This is the surface on which a tool grinder's work is clamped, and it swings 8° each way for tapers. Attachments of up to 30 kg with their work bolt into a lengthwise 12 mm T-slot to DIN 650. Datum is the pivot, at the level of the underside. There a 19.97 mm pin stands 8 mm high. The table lies on a lower one 130 mm wide and is clamped by M8 screws with heads 14 mm across and 4.4 mm high, 258 mm each side of the pivot. An M8x1 adjusting screw enters from the front, 303 mm to the right and 17 mm up. Fixed blocks at both ends are hollowed to 324 mm radius and 32 mm high, level with the top. Grit falls on it daily. We make 300 a year.

The ends are rounded to 322 mm about the pivot, so they keep 2 mm from the fixed blocks at any angle. The table is 130 mm wide and 32 mm high.

The T-slot is 20 mm deep and leaves a 12 mm floor. The clamp screws sit in 28 mm wells with their seats 7 mm above the underside. Their heads end at 11.4 mm, just below the slot's floor, so T-bolts drop in through the same wells and slide over them.

Eight cells, 14 mm deep, lighten the underside. They lie at least 14 mm to the side of the slot, so its walls stay thick. Solid iron remains round the pivot and at the clamps.

Grey iron damps, grinds well and stays flat if it is stress relieved. Sand casting forms the cells and rounded ends with 3 mm of stock. The table is then milled and slotted, and both faces are ground, because flatness matters most here.

CAD program (CadQuery, mm):

```python
"""Swivel table."""

import cadquery as cq

SIDES = (-1, 1)
CLEAR = {4: 4.5, 5: 5.5, 6: 6.6, 8: 9, 10: 11, 14: 15.5}
T_SLOT = {10: (16, 7, 17), 12: (19, 8, 20)}  # DIN 650: head room wide, high, floor
STOCK = 3
DRAFT = 2
CAST_FILLET = 3
TABLE_L, TABLE_W, SLIDE_H, SWIVEL_H = 680, 130, 33, 32
SWIVEL_R = 322
TABLE_BOLT_R = 258
PIVOT_D = 20
TABLE_SLOT = 12
BOLT_WELL_D = 28
TABLE_CHAMFER = 1
BOLT_SEAT_Z = 7
SWIVEL_CELLS_X = ((30, 125), (135, 230))
SWIVEL_CELL = ((24, 51), 14)
DOG_SLOT_Z = 18
SETTER_X = 303
SETTER_SCREW_Z = 32
SETTER_TURNS = 8
SETTER_IN = 16


def t_slot(size):
    """(across, depth) round a DIN 650 slot."""
    wide, high, floor = T_SLOT[size]
    half = [(size / 2, 0), (size / 2, floor - high), (wide / 2, floor - high), (wide / 2, floor)]
    return half + [(-u, v) for u, v in reversed(half)]


SETTER_HOLE = cq.Workplane("XZ", origin=(SETTER_X, -TABLE_W / 2, DOG_SLOT_Z + SETTER_SCREW_Z - SLIDE_H))

bolts = [(side * TABLE_BOLT_R, 0) for side in SIDES]
table = (
    cq.Workplane("XY")
    .circle(SWIVEL_R)
    .extrude(SWIVEL_H)
    .intersect(cq.Workplane("XY").rect(TABLE_L, TABLE_W).extrude(SWIVEL_H))
    .edges("|X and >Z")
    .chamfer(TABLE_CHAMFER)
)

# cells between the ribs of the underside
ys, depth = SWIVEL_CELL
for xs in SWIVEL_CELLS_X:
    cell = (
        cq.Workplane("XY", origin=(0, 0, -STOCK))
        .placeSketch(cq.Sketch().rect(xs[1] - xs[0], ys[1] - ys[0]).vertices().fillet(8))
        .extrude(depth + STOCK, taper=DRAFT)
        .faces(">Z")
        .edges()
        .fillet(CAST_FILLET)
    )
    for i in SIDES:
        for j in SIDES:
            table = table.cut(cell.translate((i * sum(xs) / 2, j * sum(ys) / 2, 0)))

# DIN 650 T-slot 12
table = table.cut(
    cq.Workplane("YZ")
    .polyline([(u, SWIVEL_H - v) for u, v in t_slot(TABLE_SLOT)])
    .close()
    .extrude(SWIVEL_R, both=True)
)

table = (
    table
    # T-bolts go in here, over the heads of the clamp bolts
    .copyWorkplane(cq.Workplane("XY", origin=(0, 0, SWIVEL_H)))
    .pushPoints(bolts)
    .cboreHole(CLEAR[8], BOLT_WELL_D, SWIVEL_H - BOLT_SEAT_Z)
    .copyWorkplane(cq.Workplane("XY"))
    .circle(PIVOT_D / 2)
    .cutBlind(9)
)

for d, more in ((8, 2), (7, 5)):  # M8x1 for the setter
    table = table.copyWorkplane(SETTER_HOLE).circle(d / 2).cutBlind(-(SETTER_IN + SETTER_TURNS + more))

result = table
```
